Two crossed-roller bearings share a robot's forearm: one inside a reducer, the other bolted in front of it. Their outer rings are clamped face to face, but the reducer's output stops about 1.5 mm short of the second bearing's inner ring. The step differs from pair to pair. Fill it within 0.005 mm, or the screws will pull the bearings against each other. The output is 110 mm across. The inner ring has an 88 mm bore and is 113 mm outside. Twelve M5 screws on a 100 mm circle, the first at 15°, clamp ring and output together through the gap, and 240 N m of peak torque crosses the joint. The parts sit in grease. 300 a year.

No single thickness fits every pair, so this is a shim made to measure. The flat shape is always the same and is cut by laser from S235 sheet. Each piece is then ground on both faces to the step measured on its own reducer and bearing, nominally 1.5 mm and within 0.005.

The outside is 109 mm, half a millimetre inside the output's edge all round, and the bore is 88 mm like the ring's. That gives the screws a full face to clamp on. The peak torque is 240/0.05 = 4.8 kN at the screw circle, or 400 N for each screw, and the clamped faces carry it by friction. Only the screws place the shim: in its 5.8 mm holes it can shift by 0.4 mm, which still keeps it inside the output's edge. A film of oil keeps the ground faces from rusting before assembly.

The model, in build123d:

```python
"""J4 shim."""

import math
from typing import NamedTuple
from build123d import *

BREAK = 0.4  # off open cut edges
POINT = math.tan(math.radians(20))  # 140 degree drill point
PITCHES = {3: 0.5, 4: 0.7, 5: 0.8, 6: 1, 8: 1.25, 10: 1.5, 12: 1.75}
TAP_DRILL = {3: 2.5, 4: 3.3, 5: 4.2, 6: 5, 8: 6.8, 10: 8.5, 12: 10.2}
CLEAR = {3: 3.4, 4: 4.5, 5: 5.5, 6: 6.6, 8: 9, 10: 11, 12: 13.5}
COUNTERBORE = {3: 6.5, 4: 8, 5: 10, 6: 11, 8: 15}
SUNK_HEAD = 2.24  # ISO 10642, times the thread


def up(z, x=0, y=0):
    return Plane((x, y, z), (1, 0, 0), (0, 0, 1))


def polar(r, angle):
    return r * math.cos(math.radians(angle)), r * math.sin(math.radians(angle))


def ring(count, circle, start=0):
    return [polar(circle / 2, start + 360 * k / count) for k in range(count)]


def outline(points):
    """A sketch through corners (x, y); a third number rounds that corner."""
    turning = sum(a[0] * b[1] - b[0] * a[1] for a, b in zip(points, [*points[1:], points[0]]))
    with BuildSketch() as sketch:
        Polygon(*[p[:2] for p in points[:: 1 if turning > 0 else -1]], align=None)
        for x, y, radius in (p for p in points if len(p) == 3):
            fillet(sketch.vertices().sort_by_distance((x, y, 0))[0], radius)
    return sketch.sketch


def turned(profile, on=Plane.XY):
    """A profile of (radius, height), revolved about the normal of a plane."""
    with BuildPart() as part:
        with BuildSketch(Plane(on.origin, on.x_dir, -on.y_dir)):
            add(outline(profile))
        revolve(axis=Axis(on.origin, on.z_dir))
    return part.part


class Holes(NamedTuple):
    """Holes into a face: drilled, tapped, reamed or spot-faced; head is a counterbore (d, depth) or a countersink (d, 0)."""

    face: Plane
    at: list
    d: float
    depth: float
    kind: str = "drilled"
    through: bool = True
    head: tuple = ()

    def drilled(self):
        """Diameter and full depth of the drill."""
        if self.kind == "tapped":
            return TAP_DRILL[self.d], self.depth + (0 if self.through else 3 * PITCHES[self.d])
        if self.kind == "reamed":
            return round(self.d) - 0.2, self.depth + (0 if self.through else 1.5)
        return self.d, self.depth

    def broken(self):
        """For holes that stay open to the hand: with the edge of their mouths broken."""
        return self._replace(head=(self.d + 2 * BREAK, 0))

    def exits(self, wall):
        """The same for their far ends, beyond a wall."""
        return Holes(*from_behind(self.face.offset(-wall), self.at), self.drilled()[0], 2, head=self.broken().head)

    def cut(self):
        r, (core, deep) = self.d / 2, self.drilled()
        mouth = [(0, 0), (r, 0)]
        if self.head:
            wide, sunk = self.head[0] / 2, self.head[1]
            mouth = [(0, 0), (wide, 0), *([(wide, -sunk), (r, -sunk)] if sunk else [(r, r - wide)])]
        step = [(core / 2, -self.depth), (core / 2, -deep)] if deep > self.depth else []
        hole = turned([*mouth, (r, -self.depth), *step, (0, -deep - (0 if self.through else POINT * core / 2))])
        return [hole.moved(place) for place in self.places()]

    def places(self, under=0):
        return [self.face.location * Pos(x, y, -under) for x, y in self.at]

    def threads(self):
        return [{"male": False, "d": self.d, "pitch": PITCHES[self.d], "from": list(a.position), "to": list(b.position)} for a, b in zip(self.places(), self.places(self.depth))]


def from_behind(face, at):
    return Plane(face.origin, face.x_dir, -face.z_dir), [(x, -y) for x, y in at]


class Bolts(NamedTuple):
    """A pattern of screws: the face under their heads, thread, length and grip."""

    seat: Plane
    at: list
    d: int
    length: float
    grip: float

    def clear(self, sunk=0):
        return Holes(self.seat.offset(sunk), self.at, CLEAR[self.d], self.grip + sunk, head=(COUNTERBORE[self.d], sunk) if sunk else ())

    def countersunk(self):
        return Holes(self.seat, self.at, CLEAR[self.d], self.grip, head=(SUNK_HEAD * self.d, 0))

    def tapped(self, through=0):
        depth = through or math.ceil(self.length - self.grip + 1.5 * PITCHES[self.d])
        return Holes(self.seat.offset(-self.grip), self.at, self.d, depth, "tapped", bool(through))

    def reverse(self):
        """The clearance holes, drilled from the side of the joint."""
        return Holes(*from_behind(self.seat.offset(-self.grip), self.at), CLEAR[self.d], self.grip)

    def seen_from(self, place):
        """The same screws in the frame of a piece that stands at place."""
        return self._replace(seat=Plane(place.inverse() * self.seat.location))

    def placed(self, place):
        return self._replace(seat=Plane(place * self.seat.location))

    def places(self, link=Location()):
        return [link * self.seat.location * Pos(x, y) for x, y in self.at]


J4_D = 142
J4_OUTPUT_D = 110
SHIM_T = 1.5
J4_SUPPORT = (88, J4_D, 24.4)
J4_SUPPORT_X = 185
REAR_X = 198
HUB_T = REAR_X - J4_SUPPORT_X
J4_HUB_BOLTS = Bolts(up(-5.5), ring(12, 100, 15), 5, 40, HUB_T - 5.5 + J4_SUPPORT[2] + SHIM_T)  # through the inner ring into the reducer's output


def pierced(shape, *patterns):
    with BuildSketch() as sketch:
        add(shape)
        for points, d in patterns:
            with Locations(*points):
                Circle(d / 2, mode=Mode.SUBTRACT)
    return sketch.sketch


def disc(d, bore=0):
    with BuildSketch() as sketch:
        Circle(d / 2)
        if bore:
            Circle(bore / 2, mode=Mode.SUBTRACT)
    return sketch.sketch


def j4_shim_flat():
    """Ground to the measured step between its reducer's output and its bearing's inner ring, within 0.005, so that the two bearings don't strain each other."""
    return pierced(disc(J4_OUTPUT_D - 1, J4_SUPPORT[0]), (J4_HUB_BOLTS.at, CLEAR[5] + 0.3))


with BuildPart() as part:
    extrude(j4_shim_flat(), SHIM_T)

result = part.part
```
